The shaft joins a toy quadcopter's driven gear to its propeller mount. Heights are from its lower end.

- Gear: acetal hub from 0 to 3.9 mm, bore 1.655 to 1.72 mm.
- Two oil-filled bronze bushes, bore 2 mm, at about 4.15 to 6.15 and 14.2 to 16.2 mm.
- Propeller mount: aluminium, starting at 16.2 mm, with a 1.7 mm bore 4.5 mm deep.
- The gear is fitted first. The shaft then goes up through both bushes, and the mount is pressed on last.
- It carries 9 mN m and 0.5 N of lift at up to 5,000 rpm, and knocks when a blade hits furniture.
- Neither fit may slip. 400,000 a year.

The order of assembly shapes this part: the upper end must pass two 2 mm bushes and still grip afterwards. So that end is reduced to a 1.75 mm knurl. The lower end has the same knurl, to suit the gear's bore. The journal between them is 1.96 mm, with 0.04 mm clearance in the bushes.

The knurls are held to +0.05 / 0. Even the loosest gear is then 0.03 mm tight, and the knurl bites as well. The journal's lower shoulder sits at the top of the gear's hub. Leads of 0.3 mm start each press.

At this number it is cut from wire and both ends are formed on a header, with almost no waste. Steel 23MnB4 heads well and then hardens, for wear and for blade strikes. The journal is ground last. Torque alone stresses the thin end little: 16 × 9 / (π × 1.75³) = 8.6 MPa. The length is 20.7 mm.

The part in FreeCAD (millimetres):

```python
"""Rotor shaft."""

import FreeCAD as App
import Part
from FreeCAD import Vector

GEAR_Z = 68.3
GEAR_HUB_H = 3.9
JOURNAL_D = 1.96
KNURL_D = 1.75
TOP_KNURL_L = 4.5
SHAFT_LEAD = 0.3
SLEEVE_Z = 84.5
SHAFT_STEPS = (GEAR_HUB_H, SLEEVE_Z - GEAR_Z, SLEEVE_Z - GEAR_Z + TOP_KNURL_L)


def shaft_profile(journal_d):
    low, high, top = SHAFT_STEPS
    end, journal, lead = KNURL_D / 2, journal_d / 2, SHAFT_LEAD
    return [(0, 0), (end - lead / 2, 0), (end, lead), (end, low), (journal, low + lead), (journal, high - lead), (end, high), (end, top - lead), (end - lead / 2, top), (0, top)]


points = [Vector(x, 0, z) for x, z in shaft_profile(JOURNAL_D)]
profile = Part.Face(Part.makePolygon(points + points[:1]))
shaft = profile.revolve(Vector(0, 0, 0), Vector(0, 0, 1), 360)

result = shaft
Part.show(result)
```
